- One of two upright lugs that hinge a floating motor pod to the stern of a catamaran hull.
- Datum: hinge axis; x aft, z up.
- Pod: aluminium cylinder of 200 mm radius, axis at z -252. The lug's mid-plane is 66.8 mm from the pod's centreline.
- Pins of 19.95 mm pass at the datum and, as a swing stop, 45 mm from it at 10° above the x axis.
- The pod swings ±20°. The hull's deck ends at x -15 with its top at z -22; a skirt's edge lies at x -7, z -47.
- A 90 mm long spring seat joins the two lugs at x 120, z -52 to -42.
- A cable junction with two M6 ears, 86 mm apart, is centred at x 151, z -28.
- Up to 2.7 kN on the hinge hole. Salt water.
- 80 a year.

The lug must weld to a thin aluminium pod and carry two pins, so it is laser cut from 6 mm 5052-H32 sheet, a marine alloy. The pin bears on it with 2,700 / (20 x 6) = 22.5 MPa.

Its foot is a straight edge 214 mm long, because a plane parallel to the pod's axis meets the cylinder in a straight line. That length spreads the hinge load along the shell and reaches past the spring seat.

The lower front is rounded to stay within about 21 mm of the hinge axis, so it turns above the deck, which lies 22 mm below. From there the front edge slopes aft, which keeps it off the skirt when the stern drops 20°. Both pin holes are 20 mm, for one pin size. That leaves a pin 0.05 mm of play, closer than laser cutting and welding hold, so both are cut at 19.5 mm and reamed to 20 mm in line with the other lug's, once the two are welded to the pod. Two 6.6 mm holes take the junction, and there is a 30 mm hole above them.

The part in OpenSCAD (millimetres):

```openscad
// Pod lug.

$fn = 96;

HULL_Z = 500;
POD_R = 200;
HINGE_Z = 752;
HINGE_D = 20;
LUG_T = 6;
POD_LUG_Y = 66.8;
POD_STOP_R = 45;
POD_STOP_ANGLE = 10;
JUNCTION_AT = [151, -28];
JUNCTION_EARS = 86;
CLEAR_6 = 6.6;

function polar(r, angle) = r * [cos(angle), sin(angle)];

function unit(v) = v / norm(v);

// The points of a corner p between a and b, rounded by r.
function corner(a, p, b, r) =
    r == 0 ? [p] :
    let (
        u = unit(a - p),
        v = unit(b - p),
        half = acos(u * v) / 2,
        centre = p + unit(u + v) * r / sin(half),
        start = p + u * r / tan(half) - centre,
        from = atan2(start[1], start[0]),
        sweep = sign(cross(v, u)) * (180 - 2 * half),
        steps = ceil($fn * abs(sweep) / 360)
    )
    [for (i = [0 : steps]) centre + polar(r, from + sweep * i / steps)];

// A polygon with its corners rounded by r; a third number gives one corner a radius of its own.
module outline(points, r = 0) {
    n = len(points);
    xy = [for (p = points) [p[0], p[1]]];
    polygon([
        for (i = [0 : n - 1])
            each corner(xy[(i + n - 1) % n], xy[i], xy[(i + 1) % n],
                        len(points[i]) > 2 ? points[i][2] : r)
    ]);
}

module holes(points, d) {
    for (p = points)
        translate(p)
            circle(d = d);
}

function about(size) = [-size / 2, size / 2];

// The height of a hull's skin of radius r at y from its middle.
function on_circle(r, y) = HULL_Z + sqrt(r * r - y * y);

POD_STOP = polar(POD_STOP_R, POD_STOP_ANGLE);

sole = on_circle(POD_R, POD_LUG_Y - LUG_T / 2) - HINGE_Z;
corners = [
    [16, sole, 0], [230, sole, 0], [230, sole + 14], [170, 16, 30],
    [46, 32, 40], [-20, 18, 14], [-20, -17, 16], [5, -20]
];

module lug() {
    rotate([90, 0, 0])
        linear_extrude(LUG_T, center = true)
            difference() {
                outline(corners, 6);
                holes([[0, 0], POD_STOP], HINGE_D);
                holes([[JUNCTION_AT[0], -12]], 30);
                holes([for (x = about(JUNCTION_EARS)) JUNCTION_AT + [x, 0]], CLEAR_6);
            }
}

lug();
```
